A small signalling switch follows the position of a circuit breaker. Inside it a plastic slider carries moving pieces that each connect two fixed contacts. Design that moving piece. Datum: its centre.

- Fixed contacts lie at ±8.5. The piece carries two silver rivets there, with 1.5 mm shanks.
- The slider is 9 wide and crosses the piece at its middle. The piece is pushed into a slot in it from behind; the slot's floor lies 3.4 in front of the centre. It must not slip out sideways or lengthways.
- A coil spring, 3.3 inside diameter, presses on one face with about 2 N and must stay centred.
- Room: 26 × 12.5.
- Current: 3 A at 230 V.
- 12 in each switch, 36,000 a year.

At 36,000 a year a progressive die pays, so every feature is one that a die can make in flat strip. Brass C260 is springy enough to stay flat at 0.8 thick and conducts well; a thin silver coat keeps the rivet joints sound. Beside a rivet hole 4.8 × 0.8 remains, under 1 A/mm².

The body is 22 × 6.4, with holes of 1.6 at ±8.5. Half its width is 3.2, so it clears the slot's floor. Two pairs of ears, 11.6 over their ends, start 4.8 from the centre. They stand on both sides of the 9 mm slider with 0.3 of play each, so the piece can tilt to seat both contacts but can't slide out lengthways. In the 12.5 room their length keeps it from backing out of the slot.

A peg 3 across and 0.4 high centres the spring. It is half sheared from the strip, which leaves a pocket behind it and needs no extra part.

The model, in CadQuery:

```python
"""Auxiliary bridge."""

import cadquery as cq

SLIDER_W = 9
RIVET_X = 8.5
RIVET_HOLE = 1.6
BRIDGE_T = 0.8
BRIDGE_PEG = (3, 0.4)

ear, (peg, rise) = SLIDER_W / 2 + 0.3, BRIDGE_PEG

ears = (
    cq.Workplane("XY")
    .rarray(2 * (ear + 1), 1, 2, 1)
    .box(2, 11.6, BRIDGE_T)
    .edges("|Z")
    .fillet(0.5)
)

bridge = (
    cq.Workplane("XY")
    .box(2 * RIVET_X + 5, 6.4, BRIDGE_T)
    .edges("|Z")
    .fillet(1)
    .union(ears)
    .faces(">Z")
    .workplane(origin=(0, 0, 0))
    .rarray(2 * RIVET_X, 1, 2, 1)
    .hole(RIVET_HOLE)
)

# The peg stands above the plate, over a pocket of the same diameter
bridge = bridge.union(cq.Workplane("XY").circle(peg / 2).extrude(BRIDGE_T / 2 + rise))
bridge = bridge.cut(cq.Workplane("XY", origin=(0, 0, -BRIDGE_T / 2)).circle(peg / 2).extrude(rise))

result = bridge
```
